This standing cover closes a wheel hub's oil room and carries half the wheel: 12.3 kN, or up to 25 kN and 7.4 kN of thrust with side load. Positions run outward from the gear housing's face, angles from straight down toward the rear.

- Housing: M10 threads on 132 mm at 30°, 150°, 270°. Three 20 mm planet pins stand 11 mm out at 60 mm radius, 90°, 210°, 330°; planets turn right behind the face.
- Wheel bearing 180 × 225 × 22, from 0 to 22; this end locates it.
- Turning shaft seal, 190 mm inside, from 22.5 to 34.5.
- Fork plate at 41: 110 mm bore, 30 mm thick, eight M10 screws on 162 mm, first at 22.5°.
- Input shaft: bearing 17 × 35 × 10 from 4 to 14, located here; seal 16 × 35 × 7 from 20 to 27.
- M10 × 1 oil ports, reached through the plate at 81 mm radius: level at 90°, breather at 180°.

No oil may pass the screws. 300 a year.

Bearing, seal and fork plate must share one axis, so the cover is turned from C45, and journal, seal land and spigot are ground in one holding.

The 179.98 mm journal lets the standing bearing ring slide on. The step to 190 mm at 22 locates it against the housing and is also the seal's land. The land is induction hardened, as a lip rubs on it in dust, and tapers to 183 mm so that the seal slides on unhurt. A 10 mm spigot centres the cover in the plate.

In the middle, a 35 mm bore takes the shaft's bearing, a circlip groove and the seal.

The three housing screws sit 17 mm deep, under 19 mm seats for press-in caps that keep the oil in. The pin holes are 13 mm deep, 2 mm more than the pins need.

A planet faces the level port, so a slot 8 mm wide and 6 mm deep leads oil past it.

The model, in CadQuery:

```python
"""Brake side cover. Z runs outward from the housing's face, X down and Y to the front, so the rear is at -Y."""

import math
import cadquery as cq

LEAD_IN = 0.5
EDGE = 1
PITCH = {4: 0.7, 5: 0.8, 6: 1, 8: 1.25, 10: 1.5, 12: 1}
TAP_DRILL = {4: 3.3, 5: 4.2, 6: 5, 8: 6.8, 10: 8.5, 12: 11}
CLEAR = {5: 5.5, 6: 6.6, 8: 9, 10: 11}
COUNTERBORE = {5: 9.5, 6: 11, 8: 14, 10: 17}
SUN_2_PITCH_D = 2.5 * 18
PLANET_2_PITCH_D = 2.5 * 30


def polar(r, angle):
    return r * math.cos(math.radians(angle)), r * math.sin(math.radians(angle))


def circle_of(pcd, count, start=0.0):
    return [polar(pcd / 2, start + k * 360 / count) for k in range(count)]


def mirrored(points):
    """Places on a piece that is turned over about X."""
    return [(x, -y) for x, y in points]


FORK_GAP = 170
SIDE_IN = FORK_GAP / 2
SIDE_PCD = 162
SIDE_SCREWS = circle_of(SIDE_PCD, 8, 22.5)
TRACTION_PILOT = 110
WHEEL_BEARING, BEARING_X = (180, 225, 22), 44                    # 61836 C3
JOURNAL_PLAY = 0.02
WHEEL_SEAL, SEAL_LEAD_D, SEAL_LEAD_ANGLE = (190, 215, 12), 183, 30       # DIN 3760 AS, and its lead-in to ISO 6194
COVER_L, COVER_SPIGOT, COVER_THREAD = SIDE_IN - BEARING_X, 10, 18
COVER_PILOT = TRACTION_PILOT - 0.045
JOURNAL_D = WHEEL_BEARING[0] - JOURNAL_PLAY
ORBIT_2 = (SUN_2_PITCH_D + PLANET_2_PITCH_D) / 2
PLANETS_2 = circle_of(2 * ORBIT_2, 3, 90)
LEG_SCREWS = circle_of(132, 3, 30)
LEG_SEAT = 17
LEG_CAP = (19, 6)
CAP_SUNK = 0.5
OIL_PORTS = LEVEL_AT, VENT_AT = circle_of(SIDE_PCD, 4)[1:3]      # in the brake-side cover, behind and above
PORT_D = 10
PORT_PITCH = 1
PORT_THREAD = 11
PORT_BORE = PORT_D - PORT_PITCH
FILL_TO, FILL_W, FILL_DEPTH = polar(SIDE_PCD / 2, 64), 8, 6      # a slot leads from the level port past the planet that faces it
NEEDLE_2 = (20, 26, 30)
PIN_2_NOSE = 11
FIXED_BEARING, FIXED_X = (17, 35, 10), -58                       # 6003
CLIP_BORE = (29, 37, 1.5)
GROOVE_PLAY = 0.1
BRAKE_POCKET_D = 96
BRAKE_POCKET_X = -71
BRAKE_WALL_BORE = 25
_end = COVER_L + COVER_SPIGOT
LAND_TO = COVER_L - round((WHEEL_SEAL[0] - SEAL_LEAD_D) / 2 / math.tan(math.radians(SEAL_LEAD_ANGLE)), 1)
BRAKE_JOURNAL_L = WHEEL_BEARING[2]
BRAKE_JOURNAL = [(JOURNAL_D, 0, LEAD_IN), (JOURNAL_D, BRAKE_JOURNAL_L), (WHEEL_SEAL[0], BRAKE_JOURNAL_L, LEAD_IN), (WHEEL_SEAL[0], LAND_TO),
                 (SEAL_LEAD_D, COVER_L), (COVER_PILOT, COVER_L), (COVER_PILOT, _end, EDGE)]
BRAKE_SEAT_Z = -FIXED_X - BEARING_X                              # the fixed bearing's outer face, in its cover
_floor, _groove = -BRAKE_POCKET_X - BEARING_X, BRAKE_SEAT_Z + CLIP_BORE[2] + GROOVE_PLAY
BRAKE_COVER = [(BRAKE_WALL_BORE, 0, LEAD_IN), *BRAKE_JOURNAL, (BRAKE_POCKET_D, _end, LEAD_IN), (BRAKE_POCKET_D, _floor), (FIXED_BEARING[1], _floor, LEAD_IN),
               (FIXED_BEARING[1], _groove), (CLIP_BORE[1], _groove), (CLIP_BORE[1], BRAKE_SEAT_Z), (FIXED_BEARING[1], BRAKE_SEAT_Z),
               (FIXED_BEARING[1], BRAKE_SEAT_Z - FIXED_BEARING[2]), (BRAKE_WALL_BORE, BRAKE_SEAT_Z - FIXED_BEARING[2])]


def chamfered(points):
    """The corners (diameter, z) of a half section, each chamfer opened into its two ends."""
    corners = []
    for before, (d, z, *size), after in zip([points[-1], *points], points, [*points[1:], points[0]]):
        for d2, z2, *_ in (before, after) if size else ():
            share = size[0] / math.hypot((d2 - d) / 2, z2 - z)
            corners.append((d + (d2 - d) * share, z + (z2 - z) * share))
        corners += [] if size else [(d, z)]
    return corners


def drill_depth(size, thread):
    return thread + 3 * PITCH[size]


inner_face = cq.Workplane("XY")
outer_face = cq.Workplane("XY", origin=(0, 0, COVER_L))

part = (
    cq.Workplane("XZ")
    .polyline([(d / 2, z) for d, z in chamfered(BRAKE_COVER)])
    .close()
    .revolve(360, (0, 0), (0, 1))
)

# tapped holes for the side's screws
part = (
    part.copyWorkplane(outer_face)
    .pushPoints(SIDE_SCREWS).hole(10, COVER_THREAD)
    .pushPoints(SIDE_SCREWS).hole(TAP_DRILL[10], drill_depth(10, COVER_THREAD))
)

# the leg screws' counterbores, each with the seat of its cap
part = (
    part.copyWorkplane(outer_face)
    .pushPoints(mirrored(LEG_SCREWS)).cboreHole(CLEAR[10], COUNTERBORE[10], LEG_SEAT)
    .pushPoints(mirrored(LEG_SCREWS)).cskHole(LEG_CAP[0], LEG_CAP[0] + 2 * LEAD_IN, 90, LEG_CAP[1] + CAP_SUNK)
)

# blind holes for the planets' pins
part = (
    part.copyWorkplane(inner_face)
    .pushPoints(mirrored(PLANETS_2))
    .circle(NEEDLE_2[0] / 2)
    .cutBlind(PIN_2_NOSE + 2)
)

# oil ports
part = (
    part.copyWorkplane(outer_face)
    .pushPoints(mirrored(OIL_PORTS)).hole(PORT_D, PORT_THREAD)
    .pushPoints(mirrored(OIL_PORTS)).hole(PORT_BORE)
)

# filling slot
(x1, y1), (x2, y2) = mirrored([LEVEL_AT, FILL_TO])
part = (
    part.copyWorkplane(inner_face)
    .pushPoints([((x1 + x2) / 2, (y1 + y2) / 2)])
    .slot2D(math.hypot(x2 - x1, y2 - y1) + FILL_W, FILL_W, math.degrees(math.atan2(y2 - y1, x2 - x1)))
    .cutBlind(FILL_DEPTH)
)

result = part
```
